The trencher has an upright steel plate across its nose, 760 mm wide, 1,060 mm high and 20 mm thick, with a big opening in the middle, 380 mm wide. Its two sides are welded to the chassis's cheek plates over their full height; its top and bottom edges are free. On its way through the waves the plate gets slammed with about 20 kPa, and on its own it's too limp. Design the stiffener for its front face, one each side of the opening.

Each stands upright, 290 mm from the centre line. The plate's outline is cut off at the top corners, from 290 mm outward, so stay a little below the top edge. Each stiffener carries half the slam, 8 kN spread over its height. It is exposed to sea water and stones. Two per machine, one machine a year.

Treat the rib as a beam about 1 m long with 8 kN spread along it: 8 × 1 / 8 = 1 kN m. A 20 mm plate standing 50 mm proud has a section modulus of 20 × 50² / 6 = 8,333 mm³, so it sees 120 MPa without any help from the plate behind. At 30 mm proud it would be 333 MPa, too near the yield of S355.

That sum takes the rib as held at both ends, which is the worst case for its strength; in truth only the plate holds it. The plate hangs between the cheeks and bends across its 760 mm, and there an upright rib hardly stiffens it. Bare, it sees 0.02 × 760² / 8 / (20² / 6) = 22 MPa and bows about 0.6 mm. So the ribs are strong enough, but alone they would leave the plate nearly as limp as it was. The plate's designer is therefore asked for two flats of 50 × 20 mm, 760 mm long, welded to its aft face and to both cheeks, one close above the opening and one close below. On the front face they would run into the ribs; behind the plate each passes in one length, over 100 mm clear of the cutter's picks, and the rib needs no notch. With 8 kN on each, a flat sees 8 × 0.76 / 8 = 0.76 kN m, or 91 MPa on its own, and welded to the plate it makes the strip there about seven times as stiff. With some 1.4 million mm⁴ that strip bows 5 × 8,000 × 760³ / (384 × 210,000 × 1,400,000) = 0.16 mm. The ribs carry the plate beside the opening, and its free top and bottom edges, to the flats.

The rib is laser-cut from 20 mm plate, the thickness of the plate that it stiffens. It is 1,020 mm high and so ends 40 mm under the plate's top edge. Its upper corner slopes away at 45°, which leaves nothing square for a rope to catch on.

Toward the foot it widens to 190 mm and ends in an 80 mm radius round a 60 mm hole. One flat profile gives all of this, with no bending or machining. It is painted after welding.

The model, in FreeCAD:

```python
"""Entry rib, drawn where it stands on the machine: x runs aft (the front is toward -x), y is the height above the ground, and z is the rib's thickness.

ENTRY_Z is the heights of the stiffened plate's lower and upper edges, and ENTRY_Y is its aft face.
"""

import math
import FreeCAD as App
import Part
from FreeCAD import Vector

WING_T = 20
ENTRY_Z = (270, 1330)
ENTRY_Y = -1560

back, (low, high) = ENTRY_Y - WING_T, ENTRY_Z

# The rounded nose runs from the tangent through the corner above it to the flat lower edge
centre, r = Vector(back - 110, low + 80, 0), 80
corner = Vector(back - 50, low + 420, 0)
onward = centre - corner
start = math.atan2(onward.y, onward.x) - math.acos(-r / onward.Length)
end = -math.pi / 2
nose = [centre + Vector(r * math.cos(a), r * math.sin(a), 0) for a in (start, (start + end) / 2, end)]

edges = Part.makePolygon([
    nose[2],
    Vector(back, low, 0),
    Vector(back, high - 40, 0),
    Vector(back - 50, high - 90, 0),
    corner,
    nose[0],
]).Edges
edges.append(Part.Arc(*nose).toShape())

part = Part.Face(Part.Wire(edges)).extrude(Vector(0, 0, WING_T))
part = part.cut(Part.makeCylinder(60 / 2, WING_T + 2, centre - Vector(0, 0, 1)))

result = part
Part.show(result)
```
